This part presses a soft rubber sheet onto a robot's turret, where the sheet closes the opening round a cable hose against chips. The sheet is 2 mm thick, 124 mm square with 20 mm corners, and grips the hose, which is 66 mm across and stands on the centre. It lies on a flat cast face round a 116 mm opening, with just two M6 threads, 68 mm from the centre at opposite corners. Falling chips and an occasional knock from a tool are the only loads. Yearly need: 400.

Two screws at opposite corners have to press the sheet down at the other two corners as well, so the frame must be stiff for its size. I take 4 mm S235 plate, which is still 26 mm wide at its narrowest.

The outline repeats the sheet's, so no rubber edge is left to lift. The hole is 72 mm: 3 mm clear of the hose all round, so that steel never chafes it, yet close enough to back the sheet over most of the opening, where nothing supports it from below. Two 6.6 mm holes take the screws.

It is laser-cut flat, tumbled so that no burr cuts the rubber, and powder-coated.

The model, in OpenSCAD:

```openscad
// Apron frame.

$fn = 96;

M6_CLEAR = 6.6;
APRON_W = 124;
APRON_CORNER = 20;
FRAME_BORE = 72;
FRAME_T = 4;
APRON_BOLT_CIRCLE = 136;
APRON_BOLT_ANGLES = [45, 225];

module rounded(length, width, radius) {
    offset(r = radius)
        square([length - 2 * radius, width - 2 * radius], center = true);
}

module at_angles(d, angles) {
    for (a = angles)
        rotate(a)
            translate([d / 2, 0])
                children();
}

linear_extrude(height = FRAME_T)
    difference() {
        rounded(APRON_W, APRON_W, APRON_CORNER);
        circle(d = FRAME_BORE);
        at_angles(APRON_BOLT_CIRCLE, APRON_BOLT_ANGLES)
            circle(d = M6_CLEAR);
    }
```
